- A thin-walled bellows must be kept free of molten droplets from an arc below it. This part moves with the stem that carries both.
- Datum: the underside of the stem's collar, 36 mm across with its edge broken by 0.4 mm, and 4 mm thick. Below it the stem is 15.95 mm across.
- The bellows, 42 mm across, starts 4 mm above the datum.
- The arc burns between contacts 30 mm across, more than 17 mm below the datum.
- A floating shield surrounds the stem. Its upper rim is a 2 mm radius curl, centred 29 mm from the axis. With the switch open by 8 mm, the curl's centre is 6 mm below the datum. Keep 8 mm from the curl then.
- High vacuum; joined near 900 °C.
- 12,000 a year.

Droplets fly straight. Any path from the 30 mm contacts that clears the rim of a wider cup is already heading outward, so it can't turn in to the bellows. A cup 46 mm across and 22 mm high does this and leaves 1.4 mm round the folds.

The floor's corner is the critical shape. With the switch open it is the nearest live metal to the floating shield. A sharp corner would come within about 6 mm of the curl. An inside radius of 4.4 mm, 5 mm outside, opens this to 8.1 mm. It also leaves the floor flat to 36 mm, just enough for the collar to seat.

I draw it from 0.61 mm 304L in one step, then pierce the 16.2 mm hole, which slides over the stem and centres the cup. Tumbling takes off the burrs. It is no part of the vacuum wall, so its braze only has to hold it.

CAD program (CadQuery, mm):

```python
"""Bellows shield."""

import cadquery as cq

BELLOWS_SHIELD = dict(d=46, high=22, t=0.61, bend=4.4, hole=16.2)


def drawn_cup(d, high, t, bend, hole):
    """Floor's underside on z = 0, mouth upward. The brief's datum, the collar's underside, is the floor's inner face at z = t."""
    return (
        cq.Workplane("XY")
        .circle(d / 2)
        .extrude(high)
        .edges("<Z")
        .fillet(bend + t)
        .faces(">Z")
        .shell(-t)
        .faces("<Z")
        .workplane()
        .hole(hole)
    )


result = drawn_cup(**BELLOWS_SHIELD)
```
